A camera tilts between two upright plates on a turntable. Both should be the same part, though only one side has the drive. Distances are out from the pan axis; heights are from the tilt axis.

- Camera box: its side is at 31 mm. The flange of its trunnion, 26 mm across, reaches 33.5.
- Tilt bearing: 10 × 19 × 5, at 34 to 39.
- Tilt gear: 46 mm across, at 40.5 to 43.5. Its pinion, 10 mm across, is 27 below, at 40.3 to 43.8.
- The motor's plate lies at 44, with M3 screws at (±19, −32) and (±10, −46).
- Turntable top: 55 below. Two M3 screws come up at ±25, 41.5 out.
- An outer cover fixes with M3 screws at (±33, −1) and (±33, −44).
- An M5 home switch sits 22 to the rear and 21 below on the side without the drive.
- Camera: 0.4 kg, shocks of 2 g.

Ten plates a year, used outdoors under covers.

The bearing and the gear mesh need one accurate piece, so I mill the plate from 6061-T6. It is 5 mm thick, from 39 to 44 mm, with the motor's plate on its outer face.

The gear is sunk into a pocket 4 mm deep and 49 mm across, 1.5 mm clear of the teeth all round. A smaller pocket below takes the pinion. This leaves a 1 mm floor, too thin for a bearing, so a 26 mm boss stands 5 mm inward and holds it. The boss stays 3 mm off the camera box and 0.5 mm off the trunnion's flange.

The plate is 76 mm wide at the foot, for the cover's screws at ±33, and narrows above the axis.

Every plate gets all the holes, including the switch's, so one program makes both sides.

The foot is the weak point. Its M3 threads run up into the 5 mm edge with 1 mm of metal on each side. The camera's 8 N in a shock is no trouble, but the screws mustn't be overtightened.

CAD program (OpenSCAD, mm):

```openscad
// Cheek plate. From the tilt axis on its inner face; the gears lie in the pocket outside.
// y points up and z outward; on the side without the drive, x points forward.

$fn = 96;
eps = 0.01;

PITCH = 0.5;  // M3
CORE = 2.5;
GRIP = 0.02;  // off the bore, so that it grips the bearing's outer ring
TILT_H = 55;
CHEEK_T = 5;
CHEEK_W = 76;
CHEEK_TOP = [13, 30];
CHEEK_SHOULDER = 8;
CHEEK_FOOT = 25;
CHEEK_SCREWS = [for (s = [1, -1], y = [-1, -44]) [s * 33, y]];
TILT_BEARING = [10, 19, 5];  // 6800
TILT_MODULE = 0.5;
TILT_TEETH = 90;
TILT_PINION = 18;
TILT_CENTRES = TILT_MODULE * (TILT_TEETH + TILT_PINION) / 2;
TILT_HOME_AT = [-22, -21];
MOTOR_PLATE_SCREWS = [for (s = [1, -1], p = [[19, -32], [10, -46]]) [s * p[0], p[1]]];

boss = TILT_BEARING[2];

function unit(v) = v / norm(v);

// Centre of the arc of radius r that rounds the corner at p, between a and b.
function arc_centre(a, p, b, r) =
    let (u = unit(a - p), v = unit(b - p))
    p + (u + v) * r / abs(cross(u, v));

// A blind tapped hole down from z = 0, with the tap drill's run-on and point.
module tapped(size, depth) {
    core = CORE / 2;
    end = depth + 2 * PITCH;
    rotate_extrude()
        polygon([
            [0, eps], [size / 2, eps], [size / 2, -depth],
            [core, -depth], [core, -end], [0, -end - 0.6 * core]
        ]);
}

// A flat-bottomed bore down from z = 0, with a lead-in.
module bore(d, depth, lead) {
    rotate_extrude()
        polygon([
            [0, eps], [d / 2 + lead, eps], [d / 2 + lead, 0],
            [d / 2, -lead], [d / 2, -depth], [0, -depth]
        ]);
}

module hole(d) {
    translate([0, 0, -boss - 1])
        cylinder(d = d, h = boss + CHEEK_T + 2);
}

module cheek_outline() {
    foot = [CHEEK_W / 2, -TILT_H];
    shoulder = [CHEEK_W / 2, CHEEK_SHOULDER];
    far_top = [-CHEEK_TOP[0], CHEEK_TOP[1]];
    hull() {
        translate([-CHEEK_W / 2, -TILT_H])
            square([CHEEK_W, TILT_H]);
        for (side = [0, 1])
            mirror([side, 0]) {
                translate(arc_centre(foot, shoulder, CHEEK_TOP, 14))
                    circle(14);
                translate(arc_centre(shoulder, CHEEK_TOP, far_top, 5))
                    circle(5);
            }
    }
}

module pocket_outline() {
    circle(TILT_CENTRES - 2.5);
    translate([0, 1 - TILT_CENTRES])
        offset(r = 3.5)
            square([28 - 2 * 3.5, 16 - 2 * 3.5], center = true);
}

difference() {
    union() {
        linear_extrude(CHEEK_T)
            cheek_outline();
        translate([0, 0, -boss])
            cylinder(r = 13, h = boss + 0.5);
    }

    translate([0, 0, 1])
        linear_extrude(CHEEK_T)
            pocket_outline();

    translate([0, 0, -boss])
        rotate([180, 0, 0])
            bore(TILT_BEARING[1] - GRIP, boss, 0.3);
    hole(16);

    for (p = concat(CHEEK_SCREWS, MOTOR_PLATE_SCREWS))
        translate(p)
            hole(3);
    translate(TILT_HOME_AT)
        hole(5);

    for (s = [1, -1])
        translate([s * CHEEK_FOOT, -TILT_H, CHEEK_T / 2])
            rotate([90, 0, 0])
                tapped(3, 7);
}
```
